Please design the cover that closes a strain wave reducer, clamps its fixed gear ring and carries the outer bearing of the input shaft. Heights are from the gear ring's outer face, on the shaft's axis.

- Gear ring: 85 mm outside, 10 thick, standing 3 mm proud of the housing. Twelve M3 × 20 screws on 75 mm pass through it into the housing, each clamping with about 2.5 kN.
- Turning gears: up to 63.5 mm across, flush with the ring's face.
- Bearing 6901, sealed on both sides, 24 mm outside, from 2.5 to 8.5 mm up. It needs an outward stop with 0.2 mm of play. The belt loads it with up to 200 N.
- Belt pulley: 38 mm across, starting 10.5 mm up.
- Sensor board: on two M3 standoffs with 6 mm studs, 46 mm apart, standing 10 mm up. The line through them runs midway between the ring's screws.

The room is 99 mm across. Grease inside, dry belt outside. Yearly need: 240.

Bearing and gear ring must share one axis, so the part is turned, with the 24 mm bearing seat and the 85.04 mm register cut in one chucking. The register reaches 2 mm down over the gear ring and stays 1 mm clear of the housing.

The flange is 90 mm across and 4 thick. With the 10 mm ring that leaves 6 mm of each M3 × 20 in the housing's thread. Under each screw head, 2,500 N on 14.7 mm² is 170 MPa, well below the yield of 7075, about 500.

A recess 66 mm across and 0.5 deep clears the turning gears. The middle rises to 10 mm as a boss 58 mm across. It gives the bearing its full seat and the standoffs' studs enough thread, and it stays 0.5 mm under the pulley. Through holes would let grease creep along the studs' threads to the dry belt, so these are blind: 6.5 mm of thread for the 6 mm studs, drilled 7.5 deep. Of the 9.5 mm between recess and boss face that leaves 2, and over 1 under the drill's point. Thread locker has only to hold the studs, not to seal them. A lip with a 21 mm bore stops the bearing's outer ring 0.2 mm beyond its place.

The part in OpenSCAD (millimetres):

```openscad
// Reducer cap. The gear ring's outer face is at z = 27, and z points outward.

$fn = 96;
EPS = 0.01;

CLEARANCE = 3.4;  // M3
LEAD_IN = 0.5;
SLIP = 0.04;
SPLINE_Z = 17;
SPLINE_W = 10;
SPLINE_D = 85;
SPLINE_SCREWS = bolt_circle(75, 12, 15);
SPLINE_TOP = SPLINE_Z + SPLINE_W;
B6901 = [12, 15.8, 24, 6];
CAP_BEARING_Z = 29.5;
END_FLOAT = 0.2;
CAP_FLANGE_Z = 31;
CAP_TOP = 37;
ENCODER_POSTS = [[0, -23], [0, 23]];
CAP = [
    [SPLINE_D + SLIP, SPLINE_TOP - 2, LEAD_IN],
    [90, SPLINE_TOP - 2, 0.3],
    [90, CAP_FLANGE_Z, LEAD_IN],
    [58, CAP_FLANGE_Z],
    [58, CAP_TOP, LEAD_IN],
    [21, CAP_TOP, 0.3],
    [21, CAP_BEARING_Z + B6901[3] + END_FLOAT],
    [B6901[2], CAP_BEARING_Z + B6901[3] + END_FLOAT],
    [B6901[2], SPLINE_TOP + 0.5, LEAD_IN],
    [66, SPLINE_TOP + 0.5],
    [66, SPLINE_TOP],
    [SPLINE_D + SLIP, SPLINE_TOP]
];

function polar(radius, angle) = radius * [cos(angle), sin(angle)];

function bolt_circle(diameter, count, start = 0) =
    [for (k = [0 : count - 1]) polar(diameter / 2, start + 360 * k / count)];

function toward(point, other, distance) =
    point + (other - point) / norm(other - point) * distance;

// A turned outline as [radius, z] corners.
function chamfered(profile) =
    let (n = len(profile), points = [for (p = profile) [p[0] / 2, p[1]]])
    [for (k = [0 : n - 1])
        each len(profile[k]) > 2
            ? [for (other = [points[(k + n - 1) % n], points[(k + 1) % n]])
                toward(points[k], other, profile[k][2])]
            : [points[k]]];

module drilled(z, points, d, depth) {
    for (p = points)
        translate([p[0], p[1], z - depth])
            cylinder(d = d, h = depth + EPS);
}

difference() {
    rotate_extrude($fn = 288)
        polygon(chamfered(CAP));
    drilled(CAP_FLANGE_Z, SPLINE_SCREWS, CLEARANCE, CAP_FLANGE_Z - SPLINE_TOP + EPS);
    drilled(CAP_TOP, ENCODER_POSTS, 3, 6.5);  // M3 threads, blind to keep the grease in
    drilled(CAP_TOP, ENCODER_POSTS, 2.5, 7.5);  // their tap drill
}
```
